- Bottom of a power supply cabinet, 200 a year. It carries six cooling fans and closes the cabinet below.
- Datum: x from the cabinet's middle, y from the door's face.
- Two skids lie under it, with outer faces at x ±345, from y 22 to 1,642.5. Frame rails 40 wide stand on it above them; about 14 kN passes down through these edges.
- Fans, 0.9 kg each, stand on top at x ±207.5, y 508, 880 and 1,252. Each has a 145 air duct and two M4 screws, 81 before and behind its middle. They are changed from inside the cabinet.
- Separate finger guards are welded below the fans.
- A drain elbow with a G1 thread (33.25) passes at x 120, y 1,381; two M20 cable glands at x 0 and 50, y 250.
- Room: 700 x 1,650.
- Dry indoor air, up to 45 C.

The sheet has to close the bottom, hold light fans and pass the frame's weight straight through its edges. It never spans a heavy load, so a flat 2 mm blank of DC01 does, laser cut without a bend and powder coated after welding to the frame.

It measures 690 x 1,620.5 mm, flush with the skids' outer faces and ends, so that both skids can be welded along it.

The six air holes are 145 mm, the same as the fans' ducts, so the sheet doesn't throttle them. They can stay open because the guards below keep fingers out.

Beside each air hole are two 5.4 mm holes for pressed-in M4 nuts. With captive nuts a fan comes out from above, and nobody has to reach under the cabinet.

The drain hole is 34 mm, for a thread of 33.25. The gland holes are 20.5 mm for M20.

The model, in build123d:

```python
"""Floor."""

from build123d import *

DEPTH = 1650
SKID_X = 345  # outer face
DECK_T = 2
PAN = 7.5  # depth of the folded walls and panels
FRONT_Y, BACK_Y = 22, DEPTH - PAN  # faces of the frame
CORE_Y = 880
FAN_X = 207.5  # the fans' screws lie under the gap between two copper mains bars in the cabinet
DRAIN = (120, 1381)
DRAIN_HOLE = 34
GLAND_HOLE = 20.5
FURNACE_GLANDS = ((0, 250), (50, 250))  # for the furnace's control cable and its emergency-stop loop
CLINCH = {4: (5.4, 7.9, 2), 6: (8.7, 11, 4)}  # shank, body, height
FAN_YS = [CORE_Y + 372 * k for k in (-1, 0, 1)]  # between the frame's cross tubes
FAN_P = 162  # pitch of the two screw holes
FAN_BORE = 145  # air duct's inner diameter
UP = (Align.CENTER, Align.CENTER, Align.MIN)
CUT = Mode.SUBTRACT
BOTH = (-1, 1)


def block(x0, x1, y0, y1, z0, z1, mode=Mode.ADD):
    with Locations(((x0 + x1) / 2, (y0 + y1) / 2, (z0 + z1) / 2)):
        Box(abs(x1 - x0), abs(y1 - y0), abs(z1 - z0), mode=mode)


def boss(d, z0, z1, points=((0, 0),), mode=Mode.ADD):
    with Locations(*[(x, y, min(z0, z1)) for x, y in points]):
        Cylinder(d / 2, abs(z1 - z0), align=UP, mode=mode)


FANS = [(s * FAN_X, y) for y in FAN_YS for s in BOTH]
FAN_SCREWS = [(x, y + s * FAN_P / 2) for x, y in FANS for s in BOTH]

with BuildPart() as floor:
    block(-SKID_X, SKID_X, FRONT_Y, BACK_Y, 0, DECK_T)
    boss(FAN_BORE, 0, DECK_T, FANS, CUT)
    boss(CLINCH[4][0], 0, DECK_T, FAN_SCREWS, CUT)
    boss(DRAIN_HOLE, 0, DECK_T, [DRAIN], CUT)
    boss(GLAND_HOLE, 0, DECK_T, FURNACE_GLANDS, CUT)

result = floor.part
```
